The plastic cap of a delivery robot rests on four of these parts, which stand on a 3 mm metal plate. The cap's inner face is 117 mm above the plate's top, its wall is 3 mm, and each part has one M5 clearance hole above it and one below, on the same axis. M5 x 12 screws come in from both sides, and the cap is taken off for service. A push of 75 N sideways on the cap is shared by the four. They stand in the warm, dry air under the cap, beside cables. With 300 robots a year, 1,200 are needed.

A straight column with a thread in each end is a bar job: 12.7 mm drawn 6061 aluminium, cut to 116.96 mm, faced and tapped. The drawn surface stays as it is, and only the ends are machined, with 0.4 mm chamfers that spare the cables.

A 12 mm screw passes 3 mm of sheet and reaches 9 mm into the post. The holes are 14 mm deep, so the screws can't bottom. Nearly two diameters of thread suit aluminium that is unscrewed at each service.

Each post takes 19 N at its top, which is 2.2 N m at its foot. On a 12.7 mm bar with a 5 mm hole that is 11 MPa. The diameter gives the foot a broad face to stand on, so the lower screw mostly clamps and hardly bends.

CAD program (OpenSCAD, mm):

```openscad
// Cap post.

$fn = 96;

HEIGHT = 1200;
WALL = 3;  // formed ABS
FLOOR_ZS = [359, 747];  // undersides of the two cargo floors
GAUGE_11 = 3.04;
HALF_INCH = 12.7;
STOREY_H = 330;
CEILING_ZS = [for (z = FLOOR_ZS) z + STOREY_H];
ROOF_Z = CEILING_ZS[1] + GAUGE_11;
CAP_POST_TAP = 14;
CAP_POST_L = HEIGHT - WALL - ROOF_Z;
CHAMFER = 0.4;
EPS = 0.01;

// Blind hole from the origin down the z axis.
module bore(d, depth) {
    translate([0, 0, -depth])
        cylinder(d = d, h = depth + EPS);
}

// Upright rod with both ends chamfered.
module rod(d, h, c) {
    hull() {
        cylinder(d = d - 2 * c, h = h);
        translate([0, 0, c])
            cylinder(d = d, h = h - 2 * c);
    }
}

difference() {
    rod(HALF_INCH, CAP_POST_L, CHAMFER);
    translate([0, 0, CAP_POST_L])
        bore(5, CAP_POST_TAP);
    rotate([180, 0, 0])
        bore(5, CAP_POST_TAP);
}
```
